This is the deck of a small six-legged robot: the legs hang from it and the electronics stand on it. Measure from its centre, x toward the rear.

Six servo horns, 20 mm across, are fixed under it at (±75, ±40) and (0, ±65) mm. Each has four M3 threads on a 14 mm circle, two of them in line with the plate's centre. A central M3 screw with a 5.5 mm head, seated on the horn, is driven from above after assembly.

M3 studs pass through at (±28.5, ±18.5) into pillars below. Cable grommets need 16 × 8 mm slots at (±15, ±20), long side along x. A rocker switch snaps into a 28.7 × 11 mm opening at (45.5, 0), long side across. A battery 17.5 mm wide hangs under the centre line on a 7.6 × 1.5 mm tie.

One hip may push up with 12 N and, at the same time, toward the plate's centre with 61 N, 5 mm below the underside. Users add their own M3-mounted devices. Yearly need: 800, for indoor use.

Every interface is a hole through a flat plate, so one laser-cut piece of 3 mm 5052-H32, tumbled and black anodised, does the whole job without bending or machining.

The load to check is 12 N at a middle hip, 46.5 mm from the line of the nearest pillars: 0.56 N·m. The 61 N bends the sheet the other way, by 61 N × 6.5 mm = 0.40 N·m, so I leave it out. Counting only the strip between two pillars, less its two cable slots and screw holes, about 22 mm of width is left. That gives 560 / 33 mm³ = 17 MPa, far below the yield of about 190 MPa.

Each horn gets four 3.2 mm holes round an 8 mm centre hole, which passes the 5.5 mm screw head and its driver. A lobe of 12.5 mm radius leaves 3.9 mm outside those holes. Hollow arcs of 35 mm radius between the lobes take out unused sheet.

Two 9 × 3 mm slots for the tie have their inner edges 17.5 mm apart, so the tie runs straight down the battery's sides. Spare 3.2 mm holes take the additions.

The part in build123d (millimetres):

```python
"""Top plate."""

import math
from build123d import *

PLATE_T = 3
CORNER_HIP = (75, 40)
MIDDLE_HIP = (0, 65)
LOBE_R = 12.5
SCALLOP_R = 35
M3_CLEAR = 3.2
DECK_HORN_HOLE = 8
END_HOLE_X, END_HOLE_PITCH = 55.5, 7
SPARE_HOLES = [(END_HOLE_X, 0), (END_HOLE_X, END_HOLE_PITCH), (47.5, 25), (38.5, 33), (25.5, 37.5), (0, 37.5), (18, 28.5)]  # one quarter
CENTRE_HOLE_X = 35.5
SLOT_AT, SLOT_L, SLOT_W = (15, 20), 16, 8  # ways for the leads
HORN_PCD = 14
LEGS = {
    "left front": ((-CORNER_HIP[0], -CORNER_HIP[1]), -144, -70),
    "left middle": ((MIDDLE_HIP[0], -MIDDLE_HIP[1]), -87, -61),
    "left rear": ((CORNER_HIP[0], -CORNER_HIP[1]), -34.5, -66.5),
    "right front": ((-CORNER_HIP[0], CORNER_HIP[1]), 144, -70),
    "right middle": (MIDDLE_HIP, 90, -65.5),
    "right rear": (CORNER_HIP, 19.5, -67),
}
BOARD_HOLES = (57, 37)
PACK = (86, 17.5, 30)
TIE_SLOT = (9, 3)
SWITCH_X = (CENTRE_HOLE_X + END_HOLE_X) / 2
SWITCH_CUT_OUT = (28.7, 11)
HIPS = [hip for hip, _, _ in LEGS.values()]
POSTS = [(sx * BOARD_HOLES[0] / 2, sy * BOARD_HOLES[1] / 2) for sx in (-1, 1) for sy in (-1, 1)]


def quarters(points):
    """The points and their mirror images about both axes."""
    return sorted({(sx * x, sy * y) for x, y in points for sx in (-1, 1) for sy in (-1, 1)})


def blended(corners):
    """A face whose outline runs anticlockwise round corners (centre, radius, link). Link is the radius of the
    tangent arc to the next corner, or None for a straight line. Hollow corners and links have negative radii."""
    leaves, meets = [], []
    for (a, ra, link), (b, rb, _) in zip(corners, corners[1:] + corners[:1]):
        a, b = Vector(a), Vector(b)
        span, along = (b - a).length, (b - a).normalized()
        left = along.rotate(Axis.Z, 90)
        if link is None:
            lean = (ra - rb) / span
            out_a = out_b = along * lean - left * math.sqrt(1 - lean**2)
        else:
            run = ((link - ra) ** 2 - (link - rb) ** 2 + span**2) / (2 * span)
            centre = a + along * run + left * math.copysign(math.sqrt((link - ra) ** 2 - run**2), link)
            out_a, out_b = (a - centre) / (link - ra), (b - centre) / (link - rb)
        leaves.append((a + out_a * ra, out_a.rotate(Axis.Z, 90)))
        meets.append((b + out_b * rb, out_b.rotate(Axis.Z, 90)))
    edges = []
    for k, (_, _, link) in enumerate(corners):
        edges.append(Edge.make_tangent_arc(*meets[k - 1], leaves[k][0]))
        edges.append(Edge.make_tangent_arc(*leaves[k], meets[k][0]) if link else Edge.make_line(leaves[k][0], meets[k][0]))
    return Face(Wire(edges))


def radial(hip):
    """A hip's place on the body plates, turned to point away from their middle."""
    return Pos(*hip) * Rot(0, 0, math.degrees(math.atan2(hip[1], hip[0])))


def body_outline():
    return blended([(hip, LOBE_R, -SCALLOP_R) for hip in sorted(HIPS, key=lambda p: math.atan2(p[1], p[0]))])


with BuildPart() as plate:
    extrude(body_outline(), PLATE_T, dir=(0, 0, 1))
    with BuildSketch():
        with Locations(*[radial(hip) for hip in HIPS]):
            Circle(DECK_HORN_HOLE / 2)
            with PolarLocations(HORN_PCD / 2, 4):
                Circle(M3_CLEAR / 2)
        with Locations(*POSTS, *quarters([*SPARE_HOLES, (CENTRE_HOLE_X, 0)])):
            Circle(M3_CLEAR / 2)
        with Locations(*quarters([SLOT_AT])):
            SlotOverall(SLOT_L, SLOT_W)
        with GridLocations(0, PACK[1] + TIE_SLOT[1], 1, 2):  # for the battery's tie
            RectangleRounded(*TIE_SLOT, 0.5)
        with Locations((SWITCH_X, 0)):  # for a 31 x 14 snap-in rocker switch
            RectangleRounded(*SWITCH_CUT_OUT, 0.4, rotation=90)
    extrude(amount=PLATE_T, mode=Mode.SUBTRACT)

result = plate.part
```
